- One of two links inside a wheelchair's lift arm that keep its back upright while the arm swings.
- It joins two pins 447.4 mm apart, through pressed-in bushes of 12 mm outside diameter and 7 mm length.
- Worst load: 4.7 kN, as a push or a pull, when a 100 kg user props himself on the armrests at full lift.
- Each pin sits beside an arm pivot with a boss of 23 mm diameter, 23 mm from its centre at one end and 25 mm at the other. As the arm swings, the link's line comes within 17.8 mm of the first centre.
- Depth free for it inside the arm: about 8.5 mm.
- Greasing isn't possible. 300 a year.

Buckling sets this link, because the push of 4.7 kN acts over 447 mm and only 8.5 mm of depth is free. A uniform steel bar 18 mm wide and 7.94 thick would buckle at π² × 210,000 × 751/447² = 7.8 kN. Aluminium has a third of the stiffness and would fail. S355 is enough, since stiffness counts here and not strength.

The ends can't be 18 mm wide. Where the link's line passes 17.8 mm from the pivot, the boss takes up 11.5. So the link narrows to 11 mm beside each eye, which leaves 0.8 mm, and swells to 18 in the middle. With that taper I expect it to buckle near 7 kN.

The necks see 4,700/(11 × 7.94) = 54 MPa, and the eyes, 19 mm across, about 85. The blank is cut by laser from plate, and the bushes' seats are reamed in a jig that holds their distance.

The model, in build123d:

```python
"""Lower level link."""

import math
from collections import namedtuple
from build123d import *

PLATE_8 = 7.94
LEAD_IN = 0.4
SHOULDER = (-477, 651)
ARM_L = 445
ARM_ANGLE = 21.5
FRONT_CRANK, REAR_CRANK = (23, 106), (25, 112)  # radius and angle of the upper link's cranks
EYE_BUSH = (12, 7)
PITCH = {3: 0.5, 4: 0.7, 5: 0.8, 6: 1, 8: 1.25}
PZ = (0, 0, 1)
NZ = (0, 0, -1)


def polar(r, angle, start=(0, 0)):
    return (start[0] + r * math.cos(math.radians(angle)), start[1] + r * math.sin(math.radians(angle)))


def heading(a, b):
    return math.degrees(math.atan2(b[1] - a[1], b[0] - a[0]))


HUB = polar(ARM_L, ARM_ANGLE, SHOULDER)
LEVEL_SIDES = {"Level link": 1, "Lower level link": -1}
LEVEL_PINS = {name: [polar(way * r, angle, centre) for (r, angle), centre in ((FRONT_CRANK, SHOULDER), (REAR_CRANK, HUB))] for name, way in LEVEL_SIDES.items()}
LEVEL_L, LOWER_LEVEL_L = (math.dist(*pins) for pins in LEVEL_PINS.values())


def closed(arcs):
    """A face from (start, middle, end) arcs, joined by straight lines."""
    edges = []
    for (a, m, b), after in zip(arcs, arcs[1:] + arcs[:1]):
        if math.dist(a, b) > 1e-6:
            edges.append(Edge.make_three_point_arc(a, m, b))
        if math.dist(b, after[0]) > 1e-6:
            edges.append(Edge.make_line(b, after[0]))
    face = Face(Wire(edges))
    return face if face.normal_at().Z > 0 else -face


def rounded(corners):
    """A polygon of (x, y) or (x, y, corner radius)."""
    arcs = []
    for before, here, after in zip(corners[-1:] + corners[:-1], corners, corners[1:] + corners[:1]):
        r, come = (here[2] if len(here) > 2 else 0), heading(before, here)
        turn = (heading(here, after) - come + 180) % 360 - 180
        side = math.copysign(90, turn)
        start = polar(-r * math.tan(math.radians(abs(turn) / 2)), come, here)
        centre = polar(r, come + side, start)
        arcs.append((start, polar(r, come - side + turn / 2, centre), polar(r, come - side + turn, centre)))
    return closed(arcs)


def wrapped(circles):
    """The outline of a band laid anticlockwise round circles (x, y, radius); a negative radius is a hollow."""
    ways = [heading(a, b) - math.degrees(math.asin((b[2] - a[2]) / math.dist(a[:2], b[:2]))) for a, b in zip(circles, circles[1:] + circles[:1])]
    arcs = []
    for (x, y, r), come, go in zip(circles, ways[-1:] + ways[:-1], ways):
        turn = (go - come) % 360 if r > 0 else -((come - go) % 360)
        arcs.append(tuple(polar(r, come - 90 + turn * k / 2, (x, y)) for k in range(3)))
    return closed(arcs)


def raise_up(outline, z0, z1, mode=Mode.ADD):
    """Extrudes an outline from z0 to z1 in the part being built."""
    extrude(Pos(0, 0, z0) * outline, amount=z1 - z0, dir=PZ, mode=mode)


Drilled = namedtuple("Drilled", "at way d depth fit blind sink")


def reamed(at, way, d, depth, blind=False):
    return Drilled(at, way, d, depth, "ream", blind, d + 2 * LEAD_IN)


def drill(holes):
    """Cuts a table of holes in the part being built; threads are drawn at their major diameter."""
    tools = []
    for h in holes:
        r = h.d / 2
        mouth = [(h.sink / 2, 0), (r, h.sink / 2 - r)] if h.sink else [(r, 0)]
        end = [(0, h.depth)]
        if h.blind and h.fit == "tap":
            core, deep = r - PITCH[h.d] / 2, h.depth + 2 * PITCH[h.d]
            end = [(core, h.depth), (core, deep), (0, deep + 0.6 * core)]
        elif h.blind and h.fit in ("drill", "ream"):
            end = [(0, h.depth + 0.6 * r)]
        section = Plane.XZ * rounded([(0, 0), *mouth, (r, h.depth), *end])
        tools.append(Plane(h.at, z_dir=h.way) * Solid.revolve(section, 360, Axis.Z))
    add(tools, mode=Mode.SUBTRACT)


def level_holes(length):
    return [reamed((x, 0, PLATE_8), NZ, EYE_BUSH[0], PLATE_8) for x in (0, length)]


def level_link_outline(length):
    """Eyes on narrow necks that pass the pivot bosses, and a belly against buckling."""
    half = [(0, 0, 9.5), (15, -19.5, -14), (length / 2, 291, 300), (length - 15, -19.5, -14)]
    return wrapped([*half, *[(length - x, -y, r) for x, y, r in half]])


outline = level_link_outline(LOWER_LEVEL_L)
thickness = PLATE_8
holes = level_holes(LOWER_LEVEL_L)

with BuildPart() as piece:
    raise_up(outline, 0, thickness)
    if holes:
        drill(holes)

result = piece.part
```
